The back of a child's standing frame hangs on a long folded channel with 3 mm steel flanges, whose inner faces are 44 mm apart before a powder coat of about 0.08 mm. At three places along it the flanges have 6.6 mm holes in line, and something must hold them at their distance there so that they neither spread nor close. It goes in between the finished flanges, carries no load across its length and must come out with a hex key; 750 are needed a year.

The tie works as a spacer with a screw at each end. I make it 43.7 mm long, 0.15 mm short at each side, so that it slips between coated flanges and the screws close the remaining gap.

The diameter is 9.9 mm. That leaves about 2 mm of wall round an M6 thread, and an end face wider than the 6.6 mm holes, so the pin cannot pull through. Each end is tapped 15 mm deep, enough for a 16 mm screw that has already passed the 3 mm flange.

With no side load, plain C45 bar needs no hardening. It is turned, tapped at both ends and zinc plated. Chamfers of 0.5 mm keep its edges from scraping the coat as it goes in.

CAD program (OpenSCAD, mm):

```openscad
// Spine pin. Only ties the spine's flanges.

$fn = 96;

SHEET = 3;
PITCH = 1;
LEAD_IN = 0.5;
RUN = 0.1;
FOLD_PLAY = 0.15;
SPINE_OUT = 25;
SPINE_IN = SPINE_OUT - SHEET;
TIE_THREAD = 15;
SMALL_PIN_D = 10;
eps = 0.01;

// A blind tapped hole down from top, with the drill's run-on and point.
module tapped(d, depth, top = 0) {
    core = (d - PITCH) / 2;
    floor_z = top - depth - 3 * PITCH;
    rotate_extrude()
        polygon([
            [0, top + eps],
            [d / 2 + 0.3, top + eps],
            [d / 2 + 0.3, top],
            [d / 2, top - 0.3],
            [d / 2, top - depth],
            [core, top - depth],
            [core, floor_z],
            [0, floor_z - 0.6 * core]
        ]);
}

d = SMALL_PIN_D;
length = 2 * (SPINE_IN - FOLD_PLAY);
thread = 6;
depth = TIE_THREAD;

r = (d - RUN) / 2;
half = length / 2;

difference() {
    rotate_extrude()
        polygon([
            [0, -half],
            [r - LEAD_IN, -half],
            [r, -half + LEAD_IN],
            [r, half - LEAD_IN],
            [r - LEAD_IN, half],
            [0, half]
        ]);
    for (side = [0, 1])
        mirror([0, 0, side])
            tapped(thread, depth, half);
}
```
